The camera mount of a small aircraft hangs on four rubber balls. This part holds the balls from above and is itself carried by four rail clamps. Positions are from the centre of the balls, with y toward the tail.

- The balls sit at x = ±31, y = ±29 mm. Their necks snap into 8 mm holes in 2 mm sheet, and they are 17 mm across.
- The clamps stand on top. Each has an M3 screw from below at x = ±12.5, y = ±15, and a 3 mm peg at x = ±26, y = ±15.
- A battery tray at the same height begins at y = 50.
- What hangs below weighs 0.3 kg and sees 3 g.
- It must be light, since it rides far ahead of the aircraft's middle. 100 a year.

Nine newtons over four balls is 2.2 N each, acting about 23 mm from the nearest clamp screw. On a 21 mm wide strip of 2 mm sheet that is about 4 MPa. Strength leaves plenty to spare, so the outline can be cut down to what joins the holes.

Two diagonal strips, 21 mm wide with round ends, link opposite balls and also pass under the pegs. A 42 mm wide middle joins them and takes the clamp screws. The middle ends at y = 31. A 28 mm wide tail from there to y = 47, 3 mm short of the tray, would join no hole and carry nothing, yet add about 1.2 g to the plate's 12 g. The strips' round ends reach furthest back, to y = 39.5, and clear the tray by 10.5 mm.

Phenolic laminate is light, and the balls fix its thickness at 2 mm. It is routed flat, with no tool to pay for at 100 a year. The screw holes are 3.4 mm. The peg holes are 3.3 mm, wide enough for sintered pegs yet close enough to place the clamps.

The model, in FreeCAD:

```python
"""Upper damper plate."""

import FreeCAD as App
import Part
from FreeCAD import Vector

M3_CLEAR = 3.4
PLATE = 2
RAIL_X = 30
RAIL_CLAMP_PEGS = (-2, 4)
GIMBAL_CLAMP_SCREW = 17.5
PEG_HOLE = 3.3
DAMPER_SPREAD = (62, 58)
DAMPER_HOLE = 8
LOBE_R = 10.5
GIMBAL_CLAMP_Y, DAMPER_WAIST = 15, 42
SIDES = (-1, 1)


def belt(a, b, r):
    """The face inside a belt round two circles of radius r at a and b."""
    along = (b - a).normalize() * r
    side = Vector(-along.y, along.x, 0)
    edges = [
        Part.LineSegment(a - side, b - side).toShape(),
        Part.Arc(b - side, b + along, b + side).toShape(),
        Part.LineSegment(b + side, a + side).toShape(),
        Part.Arc(a + side, a - along, a - side).toShape(),
    ]
    return Part.Face(Part.Wire(edges))


def corners(shape):
    """The upright edges where the lobes meet the waist."""
    found = []
    for e in shape.Edges:
        box = e.BoundBox
        upright = box.ZLength > PLATE / 2 and box.XLength < 0.01 and box.YLength < 0.01
        if upright and abs(e.CenterOfMass.x) < DAMPER_WAIST / 2 + 0.1:
            found.append(e)
    return found


def holes(x, y, d):
    """Four through holes of diameter d at (+-x, +-y)."""
    return [Part.makeCylinder(d / 2, PLATE + 2, Vector(i * x, j * y, -1)) for i in SIDES for j in SIDES]


def damper_plate():
    x, y = DAMPER_SPREAD[0] / 2, DAMPER_SPREAD[1] / 2
    height = DAMPER_SPREAD[1] + 4
    outline = Part.makeBox(DAMPER_WAIST, height, PLATE, Vector(-DAMPER_WAIST / 2, -height / 2, 0))
    lobes = [belt(Vector(-x, -s * y, 0), Vector(x, s * y, 0), LOBE_R).extrude(Vector(0, 0, PLATE)) for s in SIDES]
    outline = outline.multiFuse(lobes).removeSplitter().Solids[0]
    outline = outline.makeFillet(2.5, corners(outline))
    return outline.cut(holes(x, y, DAMPER_HOLE))


plate = damper_plate()
for x, d in ((GIMBAL_CLAMP_SCREW, M3_CLEAR), (RAIL_CLAMP_PEGS[-1], PEG_HOLE)):
    plate = plate.cut(holes(RAIL_X - x, GIMBAL_CLAMP_Y, d))

result = plate
Part.show(result)
```
